Design the wheel that drives a rubber track on a slope mower. It works in mud, grit and snow.

- Track: 60 mm pitch, 14 mm thick, cords 6.6 mm outside its running face. Its open windows are 17 mm wide and 34 mm long. Guide horns stand on both sides, 39 mm apart at their roots.
- Twelve pitches go to one turn.
- Shaft: 25 mm, with a key 8 mm wide and 36 mm long whose top lies 15.5 mm from the axis. The seat runs 43 mm from a 32 mm collar to the shaft's end, where a 50 mm washer and a bolt clamp the wheel.
- The track's centre line is 22 mm from the collar.
- Torque: 90 N m continuous, 180 N m at peak, both ways.
- Mud must find a way out.
- 600 a year.

Twelve pitches of 60 mm put the cords on a radius of 114.6 mm. Less 6.6 mm, the track runs on a rim of 108 mm radius.

Teeth, spokes and a thick hub in one piece suit a sand casting, and 600 a year pay for the pattern. Ductile iron stands the shocks of stones. The teeth stay as cast: 13 mm wide in the 17 mm windows and 13 mm high, so they push mud through without standing out of the track. With the whole peak pull of 1,570 N on one tip, a tooth root of 13 x 25 mm sees about 15 MPa.

The rim is 22 mm wide and passes between the horns. Four drafted windows leave four spokes and let mud fall out, with a bead round each window.

The hub is 44 mm long, 1 mm more than its seat, so the washer clamps it and not the shaft. Only the hub is machined: faced, bored to 25 mm and broached. At peak the key presses with 14.4 kN on 28 x 3 mm, or 171 MPa.

The model, in FreeCAD:

```python
"""Sprocket. The shaft's axis is z, and z = 0 is the track's centre line; the collar's face lies at z = -22."""

import math

import FreeCAD as App
import Part
from FreeCAD import Vector

SIDES = (1, -1)  # of the wheel's middle plane, z = 0
TOOTH_W = 13
TEETH, ROOT_R, TIP_R, SPROCKET_W, SPROCKET_HUB, SPROCKET_HUB_W = 12, 108, 121, 22, 66, 44
SHAFT_D = 25
KEY_W = 8
KEY_TOP = 15.8


def outline(*corners):
    """A closed wire through corners (u, v), or (u, v, radius) where they are rounded."""
    points = [Vector(c[0], c[1], 0) for c in corners]
    count = len(points)
    bends = []  # start, middle and end of each corner
    for i, (p, corner) in enumerate(zip(points, corners)):
        if len(corner) == 3:
            radius = corner[2]
            back = (points[i - 1] - p).normalize()
            ahead = (points[(i + 1) % count] - p).normalize()
            half = back.getAngle(ahead) / 2
            length = radius / math.tan(half)
            middle = p + (back + ahead).normalize() * (radius / math.sin(half) - radius)
            bends.append((p + back * length, middle, p + ahead * length))
        else:
            bends.append((p, None, p))
    edges = []
    for i, (start, middle, end) in enumerate(bends):
        if middle is not None:
            edges.append(Part.Arc(start, middle, end).toShape())
        edges.append(Part.LineSegment(end, bends[(i + 1) % count][0]).toShape())
    return Part.Wire(edges)


def turned(*corners):
    """A body of revolution about z through corners (radius, z)."""
    profile = outline(*corners).rotated(Vector(0, 0, 0), Vector(1, 0, 0), 90)
    return Part.Face(profile).revolve(Vector(0, 0, 0), Vector(0, 0, 1), 360)


def keyway(width, top):
    """A hub's keyway, toward +x."""
    return Part.makeBox(top, width, 2 * SPROCKET_HUB_W, Vector(0, -width / 2, -SPROCKET_HUB_W))


def around(shape, count):
    """Copies of a shape, evenly spaced about z."""
    return [shape.rotated(Vector(0, 0, 0), Vector(0, 0, 1), 360 * i / count) for i in range(count)]


def sprocket_casting(stock=0):
    hub, face, rim = SPROCKET_HUB / 2, SPROCKET_HUB_W / 2 + stock, SPROCKET_W / 2
    half = [(hub - 1, face), (hub, 4, 4), (ROOT_R - 22, 4, 3), (ROOT_R - 19, rim, 2), (ROOT_R - 0.4, rim, 1.5)]
    wheel = turned((0, face), *half, (ROOT_R, 0), *[(r, -z, *f) for r, z, *f in half[::-1]], (0, -face))
    added, openings = [], []
    for s in SIDES:
        tooth = Part.makeLoft([outline((ROOT_R - 6, d - 15), (TIP_R - d, d - 7, 4), (TIP_R - d, 7 - d, 4), (ROOT_R - 6, 15 - d))
                               .translated(Vector(0, 0, s * z)) for z, d in ((0, 0), (TOOTH_W / 2, 0.3))], True)
        added += around(tooth, TEETH)
        bead = Part.makeLoft([spoke_window(d).translated(Vector(0, 0, s * z)) for z, d in ((2, 6), (7, 4.5))], True)  # round each window
        added += around(bead, 4)
    for s in SIDES:
        opening = Part.makeLoft([spoke_window(d).translated(Vector(0, 0, s * z)) for z, d in ((0, 0), (8, 0.4))], True)
        openings += around(opening, 4)
    return wheel.multiFuse(added).removeSplitter().cut(openings).removeSplitter()


def polar(radius, angle):
    return Vector(radius * math.cos(angle), radius * math.sin(angle), 0)


def spoke_window(draft):
    outer = ROOT_R - 26 + draft
    inner = SPROCKET_HUB / 2 + 7 - draft
    side = 14 - draft
    radius = 7
    # centres of the two corner roundings next to the x axis
    inner_angle = math.asin((side + radius) / (inner + radius))
    outer_angle = math.asin((side + radius) / (outer - radius))
    inner_centre = polar(inner + radius, inner_angle)
    outer_centre = polar(outer - radius, outer_angle)
    a = [
        polar(inner, inner_angle),
        inner_centre + polar(radius, (inner_angle + 2.5 * math.pi) / 2),
        Vector(inner_centre.x, side, 0),
        Vector(outer_centre.x, side, 0),
        outer_centre + polar(radius, (outer_angle - math.pi / 2) / 2),
        polar(outer, outer_angle),
    ]
    b = [Vector(p.y, p.x, 0) for p in a]  # the window is symmetric about x = y
    curves = [
        Part.Arc(a[0], a[1], a[2]),
        Part.LineSegment(a[2], a[3]),
        Part.Arc(a[3], a[4], a[5]),
        Part.Arc(a[5], polar(outer, math.pi / 4), b[5]),
        Part.Arc(b[5], b[4], b[3]),
        Part.LineSegment(b[3], b[2]),
        Part.Arc(b[2], b[1], b[0]),
        Part.Arc(b[0], polar(inner, math.pi / 4), a[0]),
    ]
    return Part.Wire([c.toShape() for c in curves])


sprocket = sprocket_casting()
sprocket = sprocket.cut(Part.makeCylinder(SHAFT_D / 2, 2 * SPROCKET_HUB_W, Vector(0, 0, -SPROCKET_HUB_W)))
bore_edges = [e for e in sprocket.Edges
              if isinstance(e.Curve, Part.Circle) and abs(e.Curve.Radius - SHAFT_D / 2) < 1e-4]
sprocket = sprocket.makeChamfer(1, bore_edges)
sprocket = sprocket.cut(keyway(KEY_W, KEY_TOP))

result = sprocket
Part.show(result)
```
